The shaft of an air-bearing drilling spindle carries a flange that floats between two faces. Design the front one. z runs rearwards from the barrel's front face.
- Barrel: recess 56 mm across, 1.5 mm deep, then a 44 mm bore; M2.5 threads at radius 24.5, 60/180/300°.
- Shaft: 15.96 mm, 300,000 rpm. Its flange is 29 mm across, with a 1.2 mm root fillet and its front face at z 9.015.
- Spacer, 30 to 41.6 mm across, bears at z 9. M2 screws through it from behind, radius 17.5, 60/180/300°.
- Nose plate: 30.9 mm across, 3 mm thick, flush in front; M2 screws at radius 12, 135/315°.
- Air at 0.6 MPa comes forwards along the barrel's bore. It must feed the film and not leak forwards.
- Tool release presses the flange on this face with about 2,000 N at standstill.
- Keep ahead of z −4.5 free for a spanner.
- 1,500 a year.

This face has to float the flange on air, yet bear it directly during each tool change. The ring between 18.5 and 29 mm has 392 mm², so 2,000 N gives 5.1 MPa, which bronze bears at standstill. The plate is turned, micro-drilled and ground.

Twelve 0.2 mm jets at radius 11.6 feed the film. Each opens from a 1.2 mm radial drilling that leaves only 1.2 mm for the fine drill. The jets start at 15° and follow every 30°, so their drillings pass between the screws at 60, 180 and 300°.

Behind its spigot the plate narrows to 41.6 mm. This leaves a 1.2 mm ring of air in the 44 mm bore, which supplies every drilling. The spigot, 43.99 mm across, centres the plate and carries the O-ring that stops air going forwards.

The 17 mm bore opens to 18.5 mm at the face, because the flange's root fillet reaches 18.4 mm.

The model, in CadQuery:

```python
"""Thrust plate. Here z runs rearwards from the plate's own front face, which lies 3.5 mm ahead of the barrel's."""

from math import cos, radians, sin, tan
import cadquery as cq

PILOT_FIT = 0.01  # ground lands that line the bearings up
PITCH = {2: 0.4, 2.5: 0.45, 3: 0.5, 4: 0.7, 5: 0.8, 9.73: 0.907, 12: 1.5}
TAP_DRILL = {2: 1.6, 2.5: 2.05, 3: 2.5, 4: 3.3, 5: 4.2, 9.73: 8.8, 12: 10.5}
CLEARANCE = {2: 2.4, 2.5: 2.9, 3: 3.4, 4: 4.5}
COUNTERBORE = {2: 4.2, 2.5: 5, 4: 7.5}
SEAL_W = 2
SEAL_LAND = 1
SPIGOT_L = SEAL_W + 2 * SEAL_LAND
SEAL_ROOT = 41.6
BORE, RECESS = 44, 1.5  # the barrel's bore, and the depth of the recess before it
PLATE_D, PLATE_Z = 56, -3.5
PLATE_SCREW_R, PLATE_SCREW_SUNK = 24.5, 3
COVER_D = 31
COVER_T = 3
COVER_SCREW_R = 12
COVER_SCREW_ANGLE = 135
JET_D = 0.2
JET_ANGLES = range(15, 360, 30)
LIP_BORE = 17
THRUST_Z = 9
THRUST_BORE = 18.5
JET_R = 11.6
FEED_D, THRUST_FEED = 1.2, 1.8  # drillings behind the thrust jets, and their depth under the face
CARTRIDGE_SCREW_R = 17.5


def circle(r, angles):
    return [(r * cos(radians(a)), r * sin(radians(a))) for a in angles]


PLATE_SCREWS = circle(PLATE_SCREW_R, range(60, 360, 120))
COVER_SCREWS = circle(COVER_SCREW_R, range(COVER_SCREW_ANGLE, 360, 180))
CARTRIDGE_SCREWS = circle(CARTRIDGE_SCREW_R, range(60, 360, 120))


def bore(body, d, points, z, depth):
    """Round holes from z, upward if depth is positive."""
    level = cq.Workplane("XY", origin=(0, 0, z))
    return body.copyWorkplane(level).pushPoints(points).circle(d / 2).cutBlind(depth)


def drilled(d, mouth, floor, z):
    """A cutter along x for a blind hole, ending in the drill's point."""
    return (
        cq.Workplane("XZ", origin=(0, 0, z))
        .polyline([(floor - d / 2 / tan(radians(59)), 0), (floor, d / 2), (mouth, d / 2), (mouth, 0)])
        .close()
        .revolve(360, (0, 0), (1, 0))
    )


def tapped(body, d, points, z, depth):
    """Blind threads from z (downward if depth is negative), drilled three pitches deeper."""
    body = bore(body, d, points, z, depth)
    return bore(body, TAP_DRILL[d], points, z, depth + 3 * PITCH[d] * depth / abs(depth))


def thrust_jets(body, face, feed, angles):
    drilling = drilled(FEED_D, BORE / 2, JET_R - JET_D, feed)
    for a in angles:
        body = body.cut(drilling.rotate((0, 0, 0), (0, 0, 1), a))
    return bore(body, JET_D, circle(JET_R, angles), face, feed - face)


COVER_TAP = 4
CARTRIDGE_TAP = 5

flange, face = RECESS - PLATE_Z, THRUST_Z - PLATE_Z
plate_r = (PLATE_D - 0.2) / 2
pilot_r = (BORE - PILOT_FIT) / 2
lip_chamfer = (THRUST_BORE - LIP_BORE) / 2

plate = (
    cq.Workplane("XZ")
    .polyline([
        (LIP_BORE / 2, COVER_T),
        (COVER_D / 2, COVER_T),
        (COVER_D / 2, 0),
        (plate_r - 0.5, 0),
        (plate_r, 0.5),
        (plate_r, flange),
        (pilot_r, flange),
        (pilot_r, flange + SEAL_LAND),
        (SEAL_ROOT / 2, flange + SEAL_LAND),
        (SEAL_ROOT / 2, flange + SEAL_LAND + SEAL_W),
        (pilot_r, flange + SEAL_LAND + SEAL_W),
        (pilot_r, flange + SPIGOT_L),
        (SEAL_ROOT / 2, flange + SPIGOT_L),
        (SEAL_ROOT / 2, face),
        (THRUST_BORE / 2, face),
        (LIP_BORE / 2, face - lip_chamfer),
    ])
    .close()
    .revolve(360, (0, 0), (0, 1))
)
plate = thrust_jets(plate, face, face - THRUST_FEED, JET_ANGLES)
plate = bore(plate, CLEARANCE[2.5], PLATE_SCREWS, 0, flange)
plate = bore(plate, COUNTERBORE[2.5], PLATE_SCREWS, 0, PLATE_SCREW_SUNK)
plate = tapped(plate, 2, COVER_SCREWS, COVER_T, COVER_TAP)
plate = tapped(plate, 2, CARTRIDGE_SCREWS, face, -CARTRIDGE_TAP)

result = plate
```
